For pull-pull lines, a micro servo needs an output disc that can be hooked up on any of four sides.
- Link points: four rows at 90°, each at radii of 4.5, 6.5 and 8.5 mm, for 0.9 mm wire.
- Drive: a 24-tooth spline, 3.92 mm over the tips, 3.52 mm at the roots, 3.1 mm long. Its end is 3.3 mm above the servo's roof.
- Obstacle: a nub 0.7 mm high on that roof, 5.5 mm from the axis, which the disc sweeps over.
- Fixing: a 1.6 × 4 mm screw with a 3.04 mm head, into a 3.7 mm deep pilot. The disc must also stay on without the screw while the lines are set.
- Load: 0.118 N·m at stall.
- Conditions: −10 to 50 °C, damp. Yearly need: 200,000.

Stall torque at the innermost holes is 0.118 / 0.0045 = 26 N. On 0.9 mm wire in a 1.4 mm plate that presses with about 21 MPa, which acetal takes. It also gives the wire a slippery bearing and moulds in one piece.

A diameter of 20.5 mm leaves 1.25 mm outside the last holes. The 5.8 mm hub, with a 0.3 mm fillet at its foot, stays 0.8 mm clear of the innermost ones.

The hub faces the servo. At 4 mm high, with a 2.5 mm socket, it carries the disc's underside 3.4 mm above the roof, or 2.7 mm over the nub.

Of the socket's 24 grooves, three are 0.06 mm tight and the rest 0.02 mm loose on the diameter, so the disc pushes on by hand and stays. The screw clamps a 0.8 mm floor.

The part in CadQuery (millimetres):

```python
"""Disc horn, drawn hub up with its outer face on z = 0; on the servo it is turned over, hub down."""

from math import cos, radians, sin
import cadquery as cq

INSIDE_R = 0.3
LEAD_IN = 0.2
SPLINE_TEETH, SPLINE_D = 24, 3.92
SPLINE_ROOT_D = 3.52
HORN_T = 1.4
HORN_HUB_D = 5.8
HORN_HUB_H = 4.0
HORN_DRAFT = 1
SOCKET_L, SPLINE_PLAY, HORN_HEAD_ROOM_D, HORN_HEAD_ROOM_H = 2.5, 0.02, 3.6, 0.7
SPLINE_GRIP, GRIP_TEETH = 0.06, 3  # three grooves of each socket are so much tight, for a push fit of about 10 N
ROD_HOLE_D, HORN_SCREW_HOLE_D = 1.0, 1.9
DISC_HOLES = (4.5, 6.5, 8.5)
DISC_D = 20.5


def polar(r, angle):
    return r * cos(radians(angle)), r * sin(radians(angle))


def serration(z, play=0.0, grip=0.0):
    """The 24-tooth, 3.92 mm servo spline; a socket has play, but grips at a few teeth."""
    step = 360 / SPLINE_TEETH
    tooth = [(SPLINE_ROOT_D, -0.42), (SPLINE_D, -0.1), (SPLINE_D, 0.1), (SPLINE_ROOT_D, 0.42)]
    fits = [play if k % (SPLINE_TEETH // GRIP_TEETH) else -grip for k in range(SPLINE_TEETH)]
    points = [polar((d + fit) / 2, (k + part) * step) for k, fit in enumerate(fits) for d, part in tooth]
    return cq.Workplane("XY", origin=(0, 0, z)).polyline(points).close()


def rows(radii, *angles):
    return [polar(r, a) for a in angles for r in radii]


def horn(plate, holes, hub_fillet=0.0):
    """A flat plate with rod holes, under a hub that takes the 24-tooth, 3.92 mm spline."""
    hub = cq.Workplane("XY").circle(HORN_HUB_D / 2).extrude(HORN_HUB_H, taper=HORN_DRAFT)
    piece = plate.extrude(HORN_T, taper=HORN_DRAFT).union(hub)
    piece = piece.faces(">Z").edges().fillet(LEAD_IN)
    if hub_fillet:  # where the plate surrounds the hub
        hub_foot = cq.selectors.BoxSelector(
            (-HORN_HUB_D, -HORN_HUB_D, HORN_T - 0.1),
            (HORN_HUB_D, HORN_HUB_D, HORN_T + 0.1),
            boundingbox=True,
        )
        piece = piece.edges(hub_foot).fillet(hub_fillet)
    socket = serration(HORN_HUB_H, SPLINE_PLAY, SPLINE_GRIP).extrude(-SOCKET_L)
    lead_in = cq.Solid.makeCone(
        SPLINE_ROOT_D / 2 - 0.1,
        SPLINE_D / 2 + 0.1,
        2 * LEAD_IN,
        pnt=cq.Vector(0, 0, HORN_HUB_H - 2 * LEAD_IN),
    )
    return (
        piece.cut(socket)
        .cut(cq.Workplane(obj=lead_in))
        .faces("<Z")
        .workplane(origin=(0, 0, 0))
        .cboreHole(HORN_SCREW_HOLE_D, HORN_HEAD_ROOM_D, HORN_HEAD_ROOM_H)
        .pushPoints(holes)
        .hole(ROD_HOLE_D)
    )


disc = cq.Workplane("XY").circle(DISC_D / 2)

result = horn(disc, rows(DISC_HOLES, 0, 90, 180, 270), INSIDE_R)
```
